- Holds a drone's removable wing on the body. A finger presses it up from below to free the wing.
- Datum: z up along the bolt's axis; z = 0 is the underside of the wing's tongue.
- The tongue is stainless, 2 mm thick, and slides in sideways. It has a keyhole: a round hole of 8.3 with a slot 4.4 wide leading to it.
- The housing has a bore of 8.4 from its lower face at z = -11 to a roof at z = 11. The mouth is dished to 12 mm.
- A fixed pin of 2.2 crosses the bore at z = -3, its axis 3.2 mm beside the bolt's. It must keep the bolt in and end its travel both ways.
- A spring, 4.8 outside and 15 long when free, at 0.85 N/mm, pushes down from the roof. It should give 3 to 4 N at rest.
- Worst pull: 110 N sideways, when the aircraft is held up by one wing.
- Outdoors, wet grass and grit. 240 a year.

The bolt has to fill the keyhole at rest and let the slot pass when pressed. A turned pin with a neck does both. It is 303 stainless, which cuts freely and stands wet grass, made from drawn 8 mm bar so that the outside needs no turning.

The neck is 4 mm thick and runs from z = -8.5 to -1.9. At rest its upper shoulder sits on the cross pin. Pressed by 4.4, its lower shoulder meets the pin from below. The neck then spans z = -4.1 to 2.5, so the 2 mm tongue slides out with 0.5 to spare above.

A bore of 5.2 goes down to z = 0 and seats the spring at 11 mm: 4 × 0.85 = 3.4 N. The wall round it is 1.4 mm, and 110 N on its 29 mm² is under 4 MPa.

The button end reaches z = -13, 2 mm proud of the housing, so a bolt that hasn't come back can be seen and felt. The top edge has a 0.5 chamfer.

The model, in build123d:

```python
"""Lock bolt. Button, neck and bolt, with a bore for the spring."""

from build123d import *

LEAD_IN = 0.5
BOLT_D, BOLT_NECK, BOLT_TOP, BOLT_END, BOLT_STROKE, BOLT_BORE, BOLT_FLOOR = 8, 4, 6, -13, 4.4, 5.2, 0
KEEPER, KEEPER_AT = (2.2, 16), (9, 3.2, -3)  # a screw beside the neck keeps the bolt in and ends its stroke both ways
BASE = (Align.CENTER, Align.CENTER, Align.MIN)
CUT = Mode.SUBTRACT
NECK_TOP, NECK_BOTTOM = KEEPER_AT[2] + KEEPER[0] / 2, KEEPER_AT[2] - KEEPER[0] / 2 - BOLT_STROKE

with BuildPart() as bolt:
    with Locations((0, 0, BOLT_END)):
        Cylinder(BOLT_D / 2, BOLT_TOP - BOLT_END, align=BASE)
    chamfer(bolt.edges().group_by(Axis.Z)[-1], LEAD_IN)
    with Locations((0, 0, NECK_BOTTOM)):
        Cylinder(BOLT_D / 2, NECK_TOP - NECK_BOTTOM, align=BASE, mode=CUT)
        Cylinder(BOLT_NECK / 2, NECK_TOP - NECK_BOTTOM, align=BASE)
    with Locations((0, 0, BOLT_TOP)):
        Hole(BOLT_BORE / 2, BOLT_TOP - BOLT_FLOOR)

result = bolt.part
```
